A survey robot turns a 38.1 mm ball reflector toward a distant instrument, and your shaft carries the ball. The ball is magnetic steel, 165 g. It must sit centred on the axis, stay put while driving and lift off by hand. Zero is the top face of the upper bearing, up positive.

Ball centre: +23.5. Below zero, a stack 41 long has to be clamped on the shaft: two 12 mm bore bearings with a spacer between, then a motor rotor, also 12 bore. A 6 × 3 sensing magnet goes in the lower end, its face at −48.5. A fixed cap with an 18 mm bore covers 0 to +3; a deck with a 30 mm hole has its top at +8. The shaft goes in from above. The motor gives 0.1 N m. Dusty, dry, 120 a year.

The ball's seat decides the upper end. A 120 degree cone centres it by itself, touching on a circle 19 mm across. A collar 26 mm wide gives the cone room and leaves 2 mm to the deck's hole. Under the cone a pocket takes a 10 × 3 mm magnet, set 0.1 mm short of the ball, so the cone locates and the magnet only pulls. Stainless 303 is not magnetic, so it doesn't draw the pull away from the ball.

Below the collar, a 14.8 mm neck passes through the cap and makes a shoulder on the upper bearing. The 12 mm journal carries the stack, and an M10 × 1 thread beneath takes a nut that clamps all 41 mm. The lower end is bored for the sensing magnet.

Two flats, 24 mm apart on the collar, hold the shaft while the nut is tightened. Journal and thread are turned in one chucking, the cone in a second, and then the flats are milled.

CAD program (build123d, mm):

```python
"""Spindle. From below: magnet pocket, M10 x 1 thread, journal, neck, and a collar with spanner flats and the reflector's nest.

z = 0 is the floor that the robot stands on; the brief's zero, the top face of the upper bearing, is at z = 266 (PAN_TOP_Z)."""

import math
from build123d import *

DECK_Z = 274
MAGNET_D, MAGNET_T = 10, 3
BALL_D, BALL_Z = 38.1, 289.5
COLLAR_D = 26
COLLAR_T = 4.5
COLLAR_FLATS = 24
COLLAR_TOP_Z = DECK_Z
NEST_ANGLE, NEST_GAP = 120, 0.1  # the cone that the ball lies in, and the gap over its magnet
NEST_APEX_Z = BALL_Z - BALL_D / 2 / math.sin(math.radians(NEST_ANGLE / 2))
NEST_D = 2 * (COLLAR_TOP_Z - NEST_APEX_Z) * math.tan(math.radians(NEST_ANGLE / 2))
NEST_MAGNET_Z = BALL_Z - BALL_D / 2 - NEST_GAP - MAGNET_T
PAN_TOP_Z = 266
PAN_BEARING = (12, 21, 5)
PAN_SPACER_L = 17
PAN_INNER_D = 14.8
STATOR_STACK = 8
ROTOR_HUB = 6
PAN_LIP_Z = PAN_TOP_Z - 2 * PAN_BEARING[2] - PAN_SPACER_L
STACK_TOP_Z = PAN_LIP_Z - ROTOR_HUB
PAN_NUT_Z = STACK_TOP_Z - STATOR_STACK
SPINDLE_END_Z, PAN_MAGNET = 217.5, (6, 3)
DOWN = (Align.CENTER, Align.CENTER, Align.MAX)


def facing(origin, way):
    return Plane(origin, z_dir=way).location


def half_section(*points):
    """The outline (radius, height) of a round piece, to revolve about z."""
    with BuildSketch(Plane.XZ) as sketch:
        Polygon(*points, align=None)
    return sketch.sketch


def bore(d, depth):
    Cylinder(d / 2, depth, align=DOWN, mode=Mode.SUBTRACT)


journal, neck, collar_z = PAN_BEARING[0] / 2, PAN_INNER_D / 2, COLLAR_TOP_Z - COLLAR_T
with BuildPart() as spindle:
    revolve(half_section((0, SPINDLE_END_Z), (4.5, SPINDLE_END_Z), (5, SPINDLE_END_Z + 0.5), (5, PAN_NUT_Z + 0.5), (4.2, PAN_NUT_Z + 0.5), (4.2, PAN_NUT_Z + 2),
                         (journal - 0.5, PAN_NUT_Z + 2), (journal, PAN_NUT_Z + 2.5), (journal, PAN_TOP_Z), (neck, PAN_TOP_Z), (neck, collar_z), (COLLAR_D / 2, collar_z),
                         (COLLAR_D / 2, COLLAR_TOP_Z), (NEST_D / 2, COLLAR_TOP_Z), (0, NEST_APEX_Z)), Axis.Z)
    with Locations(facing((0, 0, SPINDLE_END_Z), (0, 0, -1))):
        bore(PAN_MAGNET[0] + 0.1, PAN_MAGNET[1])
    # Pocket of the nest's magnet, and the flats
    with Locations((0, 0, COLLAR_TOP_Z)):
        bore(MAGNET_D + 0.1, COLLAR_TOP_Z - NEST_MAGNET_Z)
        with PolarLocations(COLLAR_FLATS / 2, 2, 90):
            Box(COLLAR_T, COLLAR_D, COLLAR_T, align=(Align.MIN, Align.CENTER, Align.MAX), mode=Mode.SUBTRACT)

result = spindle.part
```
